Needed: a closed cover for the outer end of a bell crank's hub on a dusty, sometimes washed robot arm, which also keeps the cups of a tapered roller pair in their 80 mm bore. From the hub's end face, 124 mm across, the cups lie 8.5 mm deep, the turning cage stands 2.5 mm out of them at up to 75.5 mm diameter, and a locknut of 70 mm diameter on the fixed axle reaches 10 mm out of the hub; the sideways push on the cups is about 0.6 kN.

A nut that stands still inside a turning hub sets the depth here. The cap is a cup, 16 mm thick outside the hub, with a room 73 mm wide and 12 mm deep. That leaves 1.5 mm round the nut, 2.3 mm over it and a 4 mm roof.

The spigot is 8.8 mm long against a depth of 8.5. It therefore seats on the cups, and the 0.3 mm left under the rim is filled with liquid gasket. Its nose is bored to 77 mm to clear the cage.

The load is small, so aluminium 6061-T6 does, turned from bar. The rim is 118 mm across, inside the hub's edge. Four M6 screws on a 99 mm circle have their heads sunk 6.5 mm.

The part in FreeCAD (millimetres):

```python
"""Crank cap."""

import FreeCAD as App
import Part
from FreeCAD import Vector
import math

PLAY = 0.05
CLEAR = {3: 3.4, 4: 4.5, 5: 5.5, 6: 6.6, 8: 9, 10: 11, 12: 13.5, 16: 17.5, 20: 22}
SINK = {4: 8, 5: 10, 6: 11, 8: 15, 10: 18, 12: 20, 16: 26}


def polar(r, angle, about=(0, 0)):
    return (about[0] + r * math.cos(math.radians(angle)), about[1] + r * math.sin(math.radians(angle)))


def circle_of(count, diameter, start=0, about=(0, 0)):
    return [polar(diameter / 2, start + 360 * k / count, about) for k in range(count)]


HUB_PAIR = (50, 80, 44)
HUB_CAGE = (77, 4.5)
CAP_GAP = 0.3                            # a cap seats on its cups alone; liquid gasket fills this gap under its rim
CRANK_CAP = dict(outer=118, thick=16, bore=HUB_PAIR[1], spigot=8.5 + CAP_GAP, cage=HUB_CAGE, room=(73, 12), screw=6, screws=circle_of(4, 99, 45))


def turned(points):
    """A body of revolution about z through (radius, z)."""
    corners = [Vector(r, 0, z) for r, z in points]
    face = Part.Face(Part.makePolygon(corners + corners[:1]))
    return face.revolve(Vector(0, 0, 0), Vector(0, 0, 1), 360)


def bore(diameter, z0, z1, points=((0, 0),)):
    return [Part.makeCylinder(diameter / 2, abs(z1 - z0), Vector(x, y, min(z0, z1))) for x, y in points]


def sunk(size, top, bottom, points, depth=None):
    """Counterbored holes for cap screws that come from top."""
    depth = depth or size + 0.5
    return (bore(CLEAR[size], top, bottom, points)
            + bore(SINK[size], top, top + math.copysign(depth, bottom - top), points))


def cap_shape(c):
    """A bearing cap: its face lies on z = 0, and its spigot bears on the outer ring."""
    room, depth = c["room"][0] / 2, c["room"][1]
    cage, step = c["cage"][0] / 2, c["cage"][1] - c["spigot"]
    spigot, end = c["bore"] / 2 - PLAY, -c["spigot"]
    outer, thick = c["outer"] / 2, c["thick"]
    return [
        (room, step), (cage, step), (cage, end),
        (spigot - 0.3, end), (spigot, end + 0.3), (spigot, 0),
        (outer, 0), (outer, thick - 1), (outer - 1, thick),
        (0, thick), (0, depth), (room, depth),
    ]


c = CRANK_CAP

p = turned(cap_shape(c))
for hole in sunk(c["screw"], c["thick"], 0, c["screws"]):
    p = p.cut(hole)

result = p.removeSplitter()
Part.show(result)
```
